On a 102 V vehicle, all the heavy leads meet at two distribution points, one for plus and one for minus. Make one design serve both. We need 24 pieces a year.

Each stands on two insulators with M8 threads, 296 mm apart. Taking the midpoint between them as datum, up to six crimp lugs must be attached in between with M8 screws and nuts. The lugs are 22 mm wide and their cables rise on one side, 24 mm from the screw line. The second distribution point runs parallel, 110 mm away. Current is 350 A continuous and 700 A for a few seconds. It sits in a closed, dry compartment that a fitter reaches from above with a socket spanner.

Copper carries 350 A in a small bar with little heat. I chose 40 x 6.35 mm. Across a 9 mm screw hole, 31 x 6.35 = 197 mm² remains, so the density is 1.8 A/mm² continuous and 3.6 during peaks. The loss over the lug row is under 3 W.

The bar is 330 mm long. Two 9 mm holes at ±148 mm meet the insulators, and six more sit between them at 42 mm pitch, from -105 to +105 mm. That leaves 20 mm between neighbouring lugs for a socket and fingers. All eight holes are the same M8 clearance size. With everything symmetrical, the same piece serves plus and minus and can't be fitted the wrong way round. The corners have a 6 mm radius. Laser cutting from plate finishes the bar in one operation, with no bends, and the copper stays bare so the lugs make contact.

CAD program (FreeCAD, mm):

```python
"""Busbar."""

import FreeCAD as App
import Part
from FreeCAD import Vector


def pair(dx, x=0.0, y=0.0):
    return [(x - dx / 2, y), (x + dx / 2, y)]


CLEARANCE = {3: 3.4, 4: 4.5, 5: 5.5, 6: 6.6, 8: 9, 10: 11, 12: 13.5, 16: 17.5, 20: 22}
BUSBAR = (330, 40, 6.35)
BUSBAR_FEET, BUSBAR_STUDS = pair(296), [(-105 + 42 * k, 0) for k in range(6)]


def round_holes(points, d, depth):
    return [Part.makeCylinder(d / 2, depth + 2, Vector(x, y, -1)) for x, y in points]


length, width, thickness = BUSBAR
bar = Part.makeBox(length, width, thickness, Vector(-length / 2, -width / 2, 0))
corners = [e for e in bar.Edges if abs(e.CenterOfMass.z - thickness / 2) < 1e-6]
bar = bar.makeFillet(6, corners)
bar = bar.cut(round_holes(BUSBAR_FEET + BUSBAR_STUDS, CLEARANCE[8], thickness))

result = bar
Part.show(result)
```
